Design the bumper for one front corner of a tracked pool robot. The robot has no steering: this corner must catch softly on pool walls and so nudge it onto a new heading.

Measure from the robot's middle at floor level, with x forward, y to the side and z up.

- It covers the corner of a side panel, 2.6 mm thick, whose outside follows (x/198)^14 + (y/201)^14 = 1 up to z = 45. Above that the corner leans in, to (x/195)^11 + (y/201)^11 = 1 at z = 68.
- The panel has two 5 mm holes along y, at x = 181, z = 41 and 55. Behind them turns a brush's hub, whose face lies at y = 186.5.
- It may reach out to y = 225, and stays at least 12 mm above the floor.
- The 8.6 kg robot meets walls at 14 m/min, forward and backward.
- It must not mark liners or tiles.
- Chlorine and sun; 100,000 a year.
- It is pushed on by hand.

Catching on a wall without marking it calls for soft blades, so the whole part is TPE, injection moulded in two halves.

The base is a patch 38 mm high and about 2 mm thick, with a rounded outline, that follows the panel's corner. Two 5 mm studs with 6.4 mm bulbs snap through the panel's holes; two of them also keep the patch from turning. The lower one's shoulder lies at y = 192.3. Across the upper hole the panel's inside face runs from about y = 193 to 190, so a shoulder at 192.3 would be up to 2.3 mm short there, and catch on less than half of its rim. The upper stud is therefore 2.3 mm longer to its shoulder, which lies at y = 190. Its nose is 1.4 mm long instead of 2.7, so it is blunter and takes a firmer push; it ends at y = 188, 1.5 mm clear of the hub.

Two fins stand on it and reach y = 211, 9 mm or more beyond the patch. Each thins from about 3 mm at the patch to 1 mm at its tip, so it bends most near the tip and yields whichever way the robot runs. The fins sweep down as they run outward and end at z = 20 to 46, still well clear of the floor. How far one contact turns the robot must be tried in a pool.

The part in CadQuery (millimetres):

```python
"""Corner fin front. Fins stand on the +y side only."""

import math
import cadquery as cq

SKIN = [(4, 197, 201, 15), (45, 198, 201, 14), (68, 195, 201, 11), (84, 190, 201, 8.5), (94, 183, 200.5, 7), (101, 173, 200, 6.2), (109, 164.5, 198.5, 5.4), (120, 159.5, 195, 4.7), (133, 158, 188, 4.3),
        (147, 157, 181, 4.2), (163, 155, 176, 4.2), (180, 150, 170, 4.1), (197, 140, 159, 3.9), (212, 124, 141, 3.7), (224, 103, 118, 3.4), (233, 76, 87, 3), (238, 48, 54, 2.5), (240, 16, 18, 2)]
ARCH_Y = 188
STEM_D = 5
NOSE, CAP_R, CAP_T = (186, 48), 19, 2.2
CAP_STUDS = [(181, 41, 5.2, 8.5), (181, 55, 7.5, 9.5)]  # x and z of each stud, and how far from its foot its shoulder and its nose's end lie; the panel leans in at the upper one
BLADES_AT = [(189, 196), (179, 180)]  # x of each fin's root and tip
FIN_Y, FIN_ROOT, FIN_TIP, FIN_LEAN = (190, 211), (36, 64), (20, 46), 0.25


def smooth(rows, places):
    """Rows at these fractions of the way, on curves that pass through the given ones and never overshoot."""
    steps = [math.dist(a[:3], b[:3]) for a, b in zip(rows, rows[1:])]
    rates = [[(v - u) / h for u, v in zip(a, b)] for a, b, h in zip(rows, rows[1:], steps)]
    slopes = [rates[0], *([2 * p * q / (p + q) if p * q > 0 else 0 for p, q in zip(a, b)] for a, b in zip(rates, rates[1:])), rates[-1]]
    out = []
    for place in places:
        s, k = place * sum(steps), 0
        while k < len(steps) - 1 and s > steps[k]:
            s, k = s - steps[k], k + 1
        t, h = s / steps[k], steps[k]
        out.append([(1 + 2 * t) * (1 - t) ** 2 * a + t * (1 - t) ** 2 * h * p + t * t * (3 - 2 * t) * b + t * t * (t - 1) * h * q for a, b, p, q in zip(rows[k], rows[k + 1], slopes[k], slopes[k + 1])])
    return out


def on_skin(row, turn):
    z, a, b, n = row
    turn += 0.12 * math.sin(4 * turn)  # closer points in the corners
    r = (abs(math.cos(turn)) ** n + abs(math.sin(turn)) ** n) ** (-1 / n)
    return cq.Vector(a * r * math.cos(turn), b * r * math.sin(turn), z)


def skin(depth=0.0, low=0.0, high=1.0):
    """The body's smooth solid, depth under its outer face, between two fractions of the way up."""
    fine, rings, last = smooth(SKIN, [k / 240 for k in range(241)]), [], 240
    levels = range(round(low * 30) * 8, round(high * 30) * 8 + 1, 8)
    for k in levels:
        ring = []
        for turn in (i * math.tau / 48 for i in range(48)):
            along = on_skin(fine[k], turn + 0.01) - on_skin(fine[k], turn - 0.01)
            up = on_skin(fine[min(k + 3, last)], turn) - on_skin(fine[max(k - 3, 0)], turn)
            ring.append(on_skin(fine[k], turn) - along.cross(up).normalized() * depth)
        if k in (levels[0], levels[-1]):
            level = sum(p.z for p in ring) / len(ring) - depth * (k == levels[0])
            ring = [cq.Vector(p.x, p.y, level) for p in ring]
        rings.append(cq.Wire.assembleEdges([cq.Edge.makeSpline(ring, periodic=True, parameters=list(range(49)))]))
    return cq.Workplane(obj=cq.Solid.makeLoft(rings))


def hull(depth=0.0):
    return skin(depth, high=0.6)


def blade(x, t, low, high):
    """The corners in x, z of a fin's section."""
    return [(x + s * t - FIN_LEAN * (z - low), z) for s, z in ((-1, low), (1, low), (1, high), (-1, high))]


def corner_cap():
    """The rubber cap on a nose of the side panel at +y."""
    patch = cq.Workplane("XZ", origin=(NOSE[0], ARCH_Y + 1, NOSE[1])).circle(CAP_R).extrude(-30)
    cap = hull(-CAP_T).intersect(patch)
    for root, tip in BLADES_AT:
        fin = (
            cq.Workplane("XZ", origin=(0, FIN_Y[0], 0))
            .polyline(blade(root, 2, *FIN_ROOT)).close()
            .workplane(offset=FIN_Y[0] - FIN_Y[1])
            .polyline(blade(tip, 0.5, *FIN_TIP)).close()
            .loft(ruled=True)
        )
        cap = cap.union(fin)
    near = cq.Workplane("XY").box(70, 50, 70, centered=False).translate((150, 170, 10))
    cap = cap.cut(hull(-0.1).intersect(near))
    for x, z, shoulder, end in CAP_STUDS:
        stud = (
            cq.Workplane("XY", origin=(x, 197.5, z))
            .polyline([(0, 0), (STEM_D / 2, 0), (STEM_D / 2, -shoulder), (STEM_D / 2 + 0.7, -shoulder), (STEM_D / 2 + 0.7, -shoulder - 0.6), (1.5, -end), (0, -end)])
            .close()
            .revolve(360, (0, 0, 0), (0, 1, 0))
        )
        cap = cap.union(stud)
    return cap


result = corner_cap()
```
